This block takes suction from a duct that comes up from below and hands it to the machine's vacuum flange, also below but 124 mm further forward.

Datum: the duct's axis where it meets the block's underside. Both flanges seat in that plane. Each is 60 mm round, 32 mm bore, with four 4.5 mm holes on a 50 mm circle at 45°, and its own O-ring in a groove, 36 mm inside and 41 mm outside. A stay sits 50 mm above the datum, with M4 screws 20 mm left and right, at 43 and 68 mm forward. A side plate stands 75 mm to the left, looking forward.

Air flow reaches 1,000 l/min, vacuum 80 kPa. Dust collects inside, so a brush must reach the whole passage between the ports. Hands may load it with 100 N, which the stay takes. 40 a year; clean room.

Two ports on one face need a passage between them that no tool can cut from the ports. So a 25 mm bore is drilled from the front end, 149 mm deep, to the duct's axis. That end stays open for a screwed cover, which gives the brush its way in.

The block is 50 mm square 6061 bar, 186 mm long, milled and anodised. The ports are 32 mm across and 40 mm deep, passing right through the bore so that the air turns without a narrow place.

The front end has a groove for a 2 mm O-ring, 28 mm inside and 1.5 mm deep, and four M3 threads on a 42 mm circle. These are only 6.5 mm deep, because the outlet port begins 9 mm from the end. The stay's M4 threads lie 20 mm off centre, beside the bore; drilled above it, the 12.5 mm holes would break in. Every thread is blind, so none leaks.

The model, in CadQuery:

```python
"""Manifold block.

The origin lies on the bore's axis, 25 mm above the datum; x runs up, z back, and y to the left, looking forward.
"""

from math import radians, tan
import cadquery as cq

PITCH = {3: 0.5, 4: 0.7}
BLIND = {3: (6.5, 7.3), 4: (11, 12.5)}  # tapped depth with the tap's lead of 2.5 pitches, drilled depth
DRILL_POINT = 118
BLOCK = 50
HALF = BLOCK / 2
BORE_D, PORT_D, PORT_DEPTH = 25, 32, 40
MANIFOLD_BORE = 149
MANIFOLD_TOP, OUTLET_DROP = 37, 124
MANIFOLD_END = OUTLET_DROP + HALF
GROOVE_W = 2.6
GROOVE_DEPTH = 1.5
COVER_RING = 28
BOLT_CIRCLE = 50
COVER_CIRCLE = 42
FOOT_DROP = 85
FOOT_HOLES = [(x, y) for x in (-20, 20) for y in (17, 42)]

INLET = cq.Plane((-HALF, 0, 0), (0, 1, 0), (-1, 0, 0))
OUTLET = cq.Plane((-HALF, 0, -OUTLET_DROP), (0, 1, 0), (-1, 0, 0))
END = cq.Plane((0, 0, -MANIFOLD_END), (1, 0, 0), (0, 0, -1))
FOOT_SEAT = cq.Plane((HALF, 0, -FOOT_DROP), (0, 1, 0), (1, 0, 0))


def drilled(d, depth, finished, finished_depth):
    """The room of a blind hole below z = 0, with its drill point and its tapped or reamed length."""
    return (
        cq.Workplane("XZ")
        .polyline([
            (0, 0),
            (finished / 2, 0),
            (finished / 2, -finished_depth),
            (d / 2, -finished_depth),
            (d / 2, -depth),
            (0, -depth - d / 2 / tan(radians(DRILL_POINT / 2))),
        ])
        .close()
        .revolve(360, (0, 0), (0, 1))
        .val()
    )


TAPPED = {m: drilled(m - PITCH[m], deep, m, thread) for m, (thread, deep) in BLIND.items()}


def tapped_holes(places, m):
    return places.eachpoint(lambda loc: TAPPED[m].moved(loc), useLocalCoordinates=True)


def seal_groove(bore):
    """Vacuum draws the O-ring inward, so it sits on the groove's inner wall."""
    return cq.Workplane(END).circle(bore / 2 + GROOVE_W).circle(bore / 2).extrude(-GROOVE_DEPTH)


block = (
    cq.Workplane(END)
    .rect(BLOCK, BLOCK)
    .extrude(-(MANIFOLD_END + MANIFOLD_TOP))
    .cut(cq.Workplane(END).circle(BORE_D / 2).extrude(-MANIFOLD_BORE))
    .cut(seal_groove(COVER_RING))
)

for port in (INLET, OUTLET):
    block = block.cut(cq.Workplane(port).circle(PORT_D / 2).extrude(-PORT_DEPTH))
    block = block.cut(tapped_holes(cq.Workplane(port).polarArray(BOLT_CIRCLE / 2, 45, 360, 4), 4))

block = block.cut(tapped_holes(cq.Workplane(FOOT_SEAT).pushPoints(FOOT_HOLES), 4))
block = block.cut(tapped_holes(cq.Workplane(END).polarArray(COVER_CIRCLE / 2, 0, 360, 4), 3))

result = block
```
